Please design the pinion for a servo's brushed motor. The shaft is 1.5 mm across and ends 3.0 in front of the can; the motor's own boss takes up the first 1.0. The pinion must stay on without glue at 2.9 mN·m and 15,900 rpm, with reversals all day.

It drives a nylon wheel of 52 teeth, module 0.3, 20°, shift -0.5, tip 15.93, on an axis 9.15 away, whose face lies 1.3 to 2.3 in front of the can. The ratio is 52:9. Around the pinion is a 4.5 bore, closed 3.4 in front of the can. Yearly need: 200,000.

Nine teeth of module 0.3 leave little metal: between the roots and the shaft there is just under 0.4. Brass machines cleanly at that size and runs well on nylon. The blank is turned and drilled from bar, reamed, and hobbed on its bore so that the teeth run true to the shaft.

The bore is 1.48, a press of 0.02 on the 1.5 shaft, with a 0.15 chamfer where the shaft enters. A shift of +0.5 matches the wheel and is just enough to keep the hob from undercutting nine teeth, which would happen below 0.47. The tips end at 3.48, well inside the 4.5 bore. With a length of 1.8 the pinion fills the shaft from 1.2 to its end. That covers the wheel's 1.0 face and gives the press fit more grip than the teeth alone would need.

The part in build123d (millimetres):

```python
"""Motor pinion. z = 0 is the end where the shaft enters, 1.2 in front of the can."""

import math
from collections import namedtuple
from build123d import *

PIN_CHAMFER = 0.15
Stage = namedtuple("Stage", "module pinion wheel shift angle pinion_addendum wheel_addendum backlash")
STAGE_1 = Stage(0.3, 9, 52, 0.5, 20, 0.8, 1.05, 0.2)  # brass on nylon; 2 N at stall gives root stresses of 10 / 15 MPa in pinion / wheel (notched 18 / 22)
ROOT_CLEARANCE, ROOT_HEIGHT = 0.2, 0.45  # under the mate's tip, and of the full-round root, in modules
centres = lambda stage: stage.module * (stage.pinion + stage.wheel) / 2
PINION_L, PINION_BORE_D = 1.8, 1.48
ON_BASE = (Align.CENTER, Align.CENTER, Align.MIN)


def polar(radius, angle):
    return radius * math.cos(angle), radius * math.sin(angle)


def pinion_radius(stage):
    return stage.module * (stage.pinion / 2 + stage.shift + stage.pinion_addendum)


def wheel_radius(stage):
    return stage.module * (stage.wheel / 2 - stage.shift + stage.wheel_addendum)


def toothed(stage, teeth, shift, tip, mate_tip, phase):
    """An involute gear in plan with full-round roots; at phase 0 a tooth points to +x, at 0.5 a gap."""
    module, angle = stage.module, math.radians(stage.angle)
    involute = lambda a: math.tan(a) - a
    base, root = module * teeth / 2 * math.cos(angle), centres(stage) - mate_tip - ROOT_CLEARANCE * module
    half_gap = lambda r: (math.pi / 2 - 2 * shift * math.tan(angle) + stage.backlash / 2) / teeth - involute(angle) + involute(math.acos(base / r))
    foot, past = max(base, root + ROOT_HEIGHT * module), tip + 0.05 * module
    radii = [foot + (past - foot) * (k / 5) ** 1.5 for k in range(6)]
    left, right = ([polar(r, side * half_gap(r)) for r in radii] for side in (1, -1))
    with BuildSketch() as gap:
        with BuildLine():
            Spline(*left)
            ThreePointArc(left[0], (root, 0), right[0])
            Spline(*right)
            Polyline(right[-1], (past + module / 2, 0), left[-1])
        make_face()
    with BuildSketch() as plan:
        Circle(tip)
        with PolarLocations(0, teeth, start_angle=(0.5 + phase) * 360 / teeth):
            add(gap.sketch, mode=Mode.SUBTRACT)
    return plan.sketch


def pinion(stage, toward=0):
    """A pinion with a gap toward its wheel, which stands at that angle."""
    return toothed(stage, stage.pinion, stage.shift, pinion_radius(stage), wheel_radius(stage), phase=(0.5 + toward * stage.pinion / 360) % 1)


with BuildPart() as gear:
    extrude(pinion(STAGE_1, toward=180 / STAGE_1.pinion), amount=PINION_L)
    Cylinder(PINION_BORE_D / 2, PINION_L, align=ON_BASE, mode=Mode.SUBTRACT)
    Cone(PINION_BORE_D / 2 + PIN_CHAMFER, PINION_BORE_D / 2, PIN_CHAMFER, align=ON_BASE, mode=Mode.SUBTRACT)

result = gear.part
```
